The fork carries the tilting camera drum of a pipe crawler's head; 150 a year, used in sewage.

Origin where the roll and pan axes cross, z forward, x along the pan axis:
- Drum: 92 mm across, 57 wide, swings 120° each way.
- Trunnions: 12 mm, each with a flanged bearing 21 × 5 outside and a seal 21 × 4 inside it.
- Spindle flange behind: 54 mm across, 4 thick, front face at z -72, with M3 threads at (±8, ±21.5).
- Pan motor, 16 × 44 mm, lying across. Its pinion drives an idler at z -35.2, which drives the trunnion's gear; pinion to idler is 25.6 mm.
- The other cheek takes a circuit board 36 × 48.5 mm.
- Stop pin: M4, through the motor's cheek at z -20. Its tip runs in a groove in the drum's side and ends the swing.
- Gas fill valve: M4, at z -60 in the +y edge of the motor's cheek, sunk under a small cap that an M2 screw holds.
- Cheek covers and nose caps complete a round head, 105 mm across, with lamps at the front. All of these seal.

A jam can put 730 N on one cheek's nose.

The head is round, so the blank is turned to 105 mm from 6061-T6; milling then makes the fork, and it is anodised.

The gap is 58 mm wide, 0.5 mm clear of the drum on each side. Its floor at z -48 clears the drum by 2 mm. That leaves a base 28 mm deep, with room for a 16.5 mm motor bore right across it. Behind, a 54 mm recess centres the spindle's flange.

Each cheek is 9 mm thick, exactly bearing plus seal. Its outer flat carries the cover. A pocket 6 mm deep makes room for the motor's plate or for the sockets under the board, with the bearing boss left standing. Both cheeks have the same pocket outline.

730 N at the nose bends the cheek over about 80 mm. The solid strips beside the pocket see about 140 MPa, half of the alloy's yield. The nose stays full round for 5 mm, as a seat for the lamp caps.

CAD program (CadQuery, mm):

```python
"""Fork."""

from math import cos, hypot, radians, sin
import cadquery as cq

PITCH = {2: 0.4, 2.5: 0.45, 3: 0.5, 4: 0.7, 5: 0.8, 6: 1, 8: 1.25}
CLEAR = {2: 2.4, 2.5: 2.9, 3: 3.4, 4: 4.5, 5: 5.5, 6: 6.6, 8: 9}
LEAD = 0.5  # lead-in chamfer
DOWEL_FIT = 0.02  # off the hole of a pressed m6 dowel
SEAT_FIT = 0.01  # off the seat of a pressed outer ring, M7
PILOT_PIN = (2.5, 6)
PILOT_DEPTH = 3.5
HEAD_R, FORK_REAR, FORK_ROOT, FORK_NOSE, TIP, WEDGE_Y = 52.5, -76, -48, 33, 43, 27.5
CHEEK_IN, CHEEK_FLOOR, CHEEK_OUT, CHEEK_END, CHEEK_POCKET = 29, 32, 38, 28, (20, -71, 23)
CHEEK_SCREW_Y = 25.5
CHEEK_SCREW_ZS = [-70 + 30 * k for k in range(4)]
CAP_SCREW = (34.5, 28.7)
CAP_BOARD_SCREW = (36, 16.5)
CAP_WIRE_X = 35
CAP_WIRE_D = 6.5
NOSE_SEAM = (0.8, 0.4)  # width and depth of the seam that runs round each cheek where its cover ends
CAP_PIN = (32.5, 35.5)
CHEEK_PIN = (30, -25)
VALVE_AT = (33.6, -64)
VALVE_POCKET = (6.4, 16)
VALVE_FLOOR = 32
FILL_Z = -60
VALVE_SCREW_Z = -66.5
TRUNNION_BEARING = (12, 21, 5)
FINE = 0.8
PINION_TEETH = 20
PAN_TEETH = 44
STOP_R = 20
PAN_IDLER_Z, PAN_MESH, PAN_MOTOR_ANGLE = -FINE * PAN_TEETH, FINE * (PAN_TEETH + PINION_TEETH) / 2, 20
PAN_MOTOR = (-PAN_MESH * sin(radians(PAN_MOTOR_ANGLE)), PAN_IDLER_Z - PAN_MESH * cos(radians(PAN_MOTOR_ANGLE)))
PAN_PLATE_SCREWS = [(4, -52.5), (4, -66)]
PAN_PLATE_PINS = [(4.5, -59.25), (-16, -51)]
WIRE_WAY = (13.5, -57)
SMALL_MOTOR = (16, 44)
TRUNNION_SEAT = TRUNNION_BEARING[1] - SEAT_FIT
FLANGE_D = 54
FLANGE_T = 4
FORK_SCREW = (8, 21.5)
SIGNS = (1, -1)


def corners(x, y):
    return [(a * x, b * y) for a in SIGNS for b in SIGNS]


def hole(plane, height, points, d, depth):
    """Holes that go down from the points, at a height above the plane."""
    return cq.Workplane(plane).workplane(offset=height).pushPoints(points).circle(d / 2).extrude(-depth)


def tapped(plane, height, points, d, depth):
    """Blind threads; the core hole runs three pitches further."""
    core = hole(plane, height, points, round(d - PITCH[d], 2), depth + 3 * PITCH[d])
    return hole(plane, height, points, d, depth).union(core)


def chamfered(points):
    """The corners of a profile; a third number breaks that corner by so much."""
    out = []
    for before, p, after in zip(points[-1:] + points[:-1], points, points[1:] + points[:1]):
        if len(p) == 2:
            out.append(p)
            continue
        for q in (before, after):
            f = p[2] / hypot(q[0] - p[0], q[1] - p[1])
            out.append((p[0] + f * (q[0] - p[0]), p[1] + f * (q[1] - p[1])))
    return out


FLANGE_Z = FORK_REAR + FLANGE_T
CHEEK_SCREWS = [(s * CHEEK_SCREW_Y, z) for s in SIGNS for z in CHEEK_SCREW_ZS]
CAP_SCREWS = [(CAP_SCREW[0], s * CAP_SCREW[1]) for s in SIGNS]
CAP_BOARD_SCREWS = [(CAP_BOARD_SCREW[0], s * CAP_BOARD_SCREW[1]) for s in SIGNS]
HEAD_BOARD_ZS = (-STOP_R, PAN_IDLER_Z)
CAP_PINS, CHEEK_PINS = [(CAP_PIN[0], s * CAP_PIN[1]) for s in SIGNS], [(s * CHEEK_PIN[0], CHEEK_PIN[1]) for s in SIGNS]
STOP_SCREW = (4, 12)
FORK_SCREW_SEAT = FLANGE_Z + 16.3
FORK_BLANK = [(0, FORK_ROOT - 6), (13, FORK_ROOT - 6), (13, FLANGE_Z), (FLANGE_D / 2, FLANGE_Z), (FLANGE_D / 2, FORK_REAR, LEAD), (HEAD_R, FORK_REAR, LEAD),
              (HEAD_R, CHEEK_END), *[(HEAD_R - NOSE_SEAM[1], CHEEK_END + w) for w in (0, NOSE_SEAM[0])], (HEAD_R, CHEEK_END + NOSE_SEAM[0]), (HEAD_R, FORK_NOSE, NOSE_SEAM[1]), (0, FORK_NOSE)]


def cheek_room():
    half, z0, z1 = CHEEK_POCKET
    return (
        cq.Workplane("YZ", origin=(CHEEK_FLOOR, 0, (z0 + z1) / 2))
        .rect(2 * half, z1 - z0)
        .extrude(CHEEK_OUT - CHEEK_FLOOR)
        .edges("|X")
        .fillet(4)
    )


def cheek_boss():
    depth = CHEEK_OUT - CHEEK_FLOOR
    arm = (
        cq.Workplane("YZ", origin=(CHEEK_FLOOR, 0, PAN_IDLER_Z / 2))
        .slot2D(12 - PAN_IDLER_Z, 12, 90)
        .extrude(depth)
    )
    return (
        cq.Workplane("YZ", origin=(CHEEK_FLOOR, 0, 0))
        .circle(13.2)
        .extrude(depth)
        .union(arm)
        .edges("|X")
        .edges(cq.selectors.BoxSelector((CHEEK_FLOOR, -7, PAN_IDLER_Z / 2), (CHEEK_OUT, 7, -6)))
        .fillet(4)
    )


def valve_pocket():
    (x, z), (w, h) = VALVE_AT, VALVE_POCKET
    return (
        cq.Workplane("XZ", origin=(x, VALVE_FLOOR, z))
        .rect(w, h)
        .extrude(VALVE_FLOOR - wide)
        .edges("|Y")
        .fillet(2.1)
    )


wide = HEAD_R + 1
fork = cq.Workplane("XZ").polyline(chamfered(FORK_BLANK)).close().revolve(360, (0, 0), (0, 1))
wedge = (
    cq.Workplane("YZ")
    .polyline([(wide, TIP), (wide, FORK_ROOT + WEDGE_Y - wide), (WEDGE_Y, FORK_ROOT),
               (-WEDGE_Y, FORK_ROOT), (-wide, FORK_ROOT + WEDGE_Y - wide), (-wide, TIP)])
    .close()
    .extrude(CHEEK_IN, both=True)
)
fork = fork.cut(wedge)

# all that is cut from one cheek
cheek = (
    cq.Workplane("XY", origin=(CHEEK_OUT, 0, FORK_REAR - 5))
    .box(wide - CHEEK_OUT, 2 * wide, CHEEK_END - FORK_REAR + 5, centered=(False, True, False))
    .union(cheek_room().cut(cheek_boss()))
    .union(hole("YZ", CHEEK_OUT, [(0, 0)], TRUNNION_SEAT, CHEEK_OUT - CHEEK_IN))
    .union(hole("YZ", CHEEK_OUT, [(0, 0)], TRUNNION_BEARING[1] + 2.2, 1.1))  # the bearing's flange
    .union(tapped("YZ", CHEEK_OUT, CHEEK_SCREWS, 3, 5.5))
    .union(hole("YZ", CHEEK_OUT, CHEEK_PINS, PILOT_PIN[0] - DOWEL_FIT, PILOT_DEPTH))
    .union(tapped("XY", FORK_NOSE, CAP_SCREWS, 3, 6.2))
    .union(tapped("XY", FORK_NOSE, CAP_BOARD_SCREWS, 2, 4.2))
    .union(hole("XY", FORK_NOSE, CAP_PINS, PILOT_PIN[0] - DOWEL_FIT, PILOT_DEPTH))
    .union(hole("XY", FORK_NOSE, [(CAP_WIRE_X, 0)], CAP_WIRE_D, 2.5))  # clears the lamp wires' solder pads
    .union(hole("XY", FORK_NOSE, [(CAP_WIRE_X, 0)], 3.5, FORK_NOSE - CHEEK_POCKET[2] + 2))
)
fork = fork.cut(cheek).cut(cheek.rotate((0, 0, 0), (0, 0, 1), 180))

fork = (
    fork
    .cut(hole("YZ", CHEEK_FLOOR, [PAN_MOTOR], SMALL_MOTOR[0] + 0.5, 2 * CHEEK_FLOOR))
    .cut(hole("YZ", CHEEK_FLOOR, [WIRE_WAY], 7, 2 * CHEEK_FLOOR))
    .cut(tapped("YZ", CHEEK_FLOOR, PAN_PLATE_SCREWS, 3, 6))
    .cut(hole("YZ", CHEEK_FLOOR, PAN_PLATE_PINS, PILOT_PIN[0] - DOWEL_FIT, PILOT_DEPTH))
    .cut(hole("YZ", CHEEK_OUT, [(0, -STOP_R)], STOP_SCREW[0], CHEEK_OUT - CHEEK_IN))  # M4; the stop pin is screwed in with thread sealant
    .cut(tapped("YZ", CHEEK_OUT, [(0, PAN_IDLER_Z)], 4, 5.1))
    .cut(tapped("ZY", CHEEK_OUT, [(z, 0) for z in HEAD_BOARD_ZS], 2, 5))
    .cut(hole("XY", FORK_ROOT, corners(*FORK_SCREW), CLEAR[3], FORK_ROOT - FLANGE_Z))
    .cut(hole("XY", FORK_ROOT, corners(*FORK_SCREW), 6, FORK_ROOT - FORK_SCREW_SEAT))
    .cut(valve_pocket())
    .cut(hole("ZX", VALVE_FLOOR, [(FILL_Z, VALVE_AT[0])], 4, VALVE_FLOOR - CHEEK_POCKET[0] + 2))  # M4
    .cut(tapped("ZX", VALVE_FLOOR, [(VALVE_SCREW_Z, VALVE_AT[0])], 2, 3.7))
)

result = fork
```
